A lamp's tubular shade is clamped against a flat collar on its supporting stem. Something must fill the space between the flat and the curve, so that the thin shade is not dented and does not rock.

Take the stem's axis as datum. The stem is 10 mm in diameter and meets the shade's axis at a right angle. Its collar is 16 mm across. The shade is 49 mm outside and has a hole for the stem. An M10x1 nut inside the shade pulls everything together, and the stem has room for up to 1.9 mm here, measured at its axis.

The shade is earthed, and the earth must pass through this part to the stem. The head's weight makes 0.15 N m at the joint. The room is dry. Quantity: 3,000 a year.

One face is flat for the collar, the other hollowed to a 24.5 mm radius for the shade. That shape is constant along the shade, so I saw the part from a long 6063 aluminium section; only the hole is left to drill.

It is 18 mm square, which supports the whole 16 mm collar with 1 mm to spare. At the stem's axis it is 1.5 mm thick, within the 1.9 mm allowed, and it grows to 3.2 mm at the two edges that reach round the shade. The hole is 10.2 mm, 0.1 mm clear of the stem all round.

The aluminium stays unpainted, because the earth passes through both faces.

The part in FreeCAD (millimetres):

```python
"""Stem washer. Lies between the stem's flat collar and the shade, hollowed to the shade's curve."""

import FreeCAD as App
import Part
from FreeCAD import Vector

THREAD = 10
SHADE_R = 24.5
STEM_PLAY = 0.1
SADDLE_W = 18
STEM_WASHER_T = 1.5

shade = Part.makeCylinder(SHADE_R, 2 * SADDLE_W, Vector(-SADDLE_W, 0, 0), Vector(1, 0, 0))

washer = Part.makeBox(
    SADDLE_W, SHADE_R + STEM_WASHER_T, SADDLE_W, Vector(-SADDLE_W / 2, 0, -SADDLE_W / 2)
)
hole = Part.makeCylinder(
    THREAD / 2 + STEM_PLAY, SHADE_R + 2 * STEM_WASHER_T, Vector(0, 0, 0), Vector(0, 1, 0)
)
washer = washer.cut(shade).cut(hole)

result = washer
Part.show(result)
```
